- Centres a small servo motor on the reducer that turns a robot's tool, inside the nose of the wrist.
- Datum: the reducer's back face, 74 mm across, on the common axis.
- Reducer: pilot 42 mm, 8 mm long toward the motor; six M3 screws on a 61 mm circle pass on into the wrist. It brings its own face seal.
- Motor: 40 mm square with corners rounded to 53 mm across, pilot 30 × 3, two M4 screws on a 46 mm circle, shaft 8 mm and 25 mm long, with its own oil seal. It goes in through the wrist's bore, already screwed to the adapter. The shaft's end must stand 1 mm in front of the datum.
- Wrist: bore 54 mm, with a flat nose face round it.
- The reducer's grease must not reach the motor's joint.
- Peak torque 16 N m at the reducer. 300 a year.

Both pilots must run true to each other, which makes this a lathe job: 6061 bar, turned, drilled and anodised.

The shaft sets the length. At 25 mm long and 1 mm past the datum, it needs an adapter of 24 mm.

The body fits the 54 mm bore. At the reducer's end a flange 74 mm across and only 3 mm thick lies between reducer and nose, so the reducer's six screws clamp all three and the adapter needs none of its own.

The front is bored 42.03 mm wide and 8.5 deep for the reducer's pilot, and the rest 30.03 for the motor's. Round the motor's pilot a step, 1.17 mm deep, squeezes a 1.5 mm O-ring and keeps the grease in. Two M4 threads, 8 mm deep, hold the motor.

The model, in CadQuery:

```python
"""J6 motor adapter."""

import math
import cadquery as cq

LEAD_IN = 0.5
PILOT_PLAY = 0.03  # seats are bored this much over the pilots of bought units; between made pieces it comes off the shaft
PITCH = {3: 0.5, 4: 0.7, 5: 0.8, 6: 1, 8: 1.25, 10: 1.5}
CLEAR = {3: 3.4, 4: 4.5, 5: 5.5, 6: 6.6, 8: 9, 10: 11}
DRILL_POINT = 140

M50 = {"pilot": 30, "circle": 46, "screw": 4}
G6 = {"flange": 74, "pilot": 42, "pilot_h": 8, "circle": 61, "count": 6, "screw": 3}  # flat series
MOTOR_CORD, SQUEEZED, GROOVE_W = 1.5, 0.78, 1.4  # O-ring round a motor's pilot; depth and width of every O-ring's seat, in cords
J6_ADAPTER, J6_ADAPTER_D, J6_ADAPTER_FLANGE = 24, 54, 3


def adapter_profile(gear, motor, length, flange, boss):
    """Outside and bore of a motor adapter, from the reducer's face at z = 0 back to the motor."""
    c = LEAD_IN
    r, small = (gear["flange"] - PILOT_PLAY) / 2, (boss - PILOT_PLAY) / 2
    pilot, bore = (gear["pilot"] + PILOT_PLAY) / 2, (motor["pilot"] + PILOT_PLAY) / 2
    depth = gear["pilot_h"] + 0.5
    outside = [(r - c, 0), (r, -c), (r, -flange), (small, -flange), (small, c - length), (small - c, -length)]
    seal_r, seal_z = bore + GROOVE_W * MOTOR_CORD, SQUEEZED * MOTOR_CORD - length
    return outside, [(pilot + c, 0), (pilot, -c), (pilot, -depth), (bore, -depth), (bore, seal_z + 0.3), (bore + 0.3, seal_z), (seal_r, seal_z), (seal_r, -length)]


def tapped_hole(d, depth):
    """A tapped hole with its drilled core, from z = 0 up to the drill's point."""
    core = d - PITCH[d]
    drilled = depth + 3 * PITCH[d]
    point = core / 2 / math.tan(math.radians(DRILL_POINT / 2))
    return (
        cq.Workplane("XZ")
        .polyline([(0, 0), (d / 2, 0), (d / 2, depth), (core / 2, depth), (core / 2, drilled), (0, drilled + point)])
        .close()
        .revolve(360, (0, 0), (0, 1))
    )


outside, bore = adapter_profile(G6, M50, J6_ADAPTER, J6_ADAPTER_FLANGE, J6_ADAPTER_D)
part = cq.Workplane("XZ").polyline(outside + bore[::-1]).close().revolve(360, (0, 0), (0, 1))

# Two corner holes for the motor's 40 frame
tap = tapped_hole(M50["screw"], 1.5 * M50["screw"] + 2)
for degrees in (45, 225):
    x = M50["circle"] / 2 * math.cos(math.radians(degrees))
    y = M50["circle"] / 2 * math.sin(math.radians(degrees))
    part = part.cut(tap.translate((x, y, -J6_ADAPTER)))

# Clearance holes through the flange
clearance = (
    cq.Workplane("XY")
    .polarArray(G6["circle"] / 2, 0, 360, G6["count"])
    .circle(CLEAR[G6["screw"]] / 2)
    .extrude(-J6_ADAPTER_FLANGE)
)
result = part.cut(clearance)
```
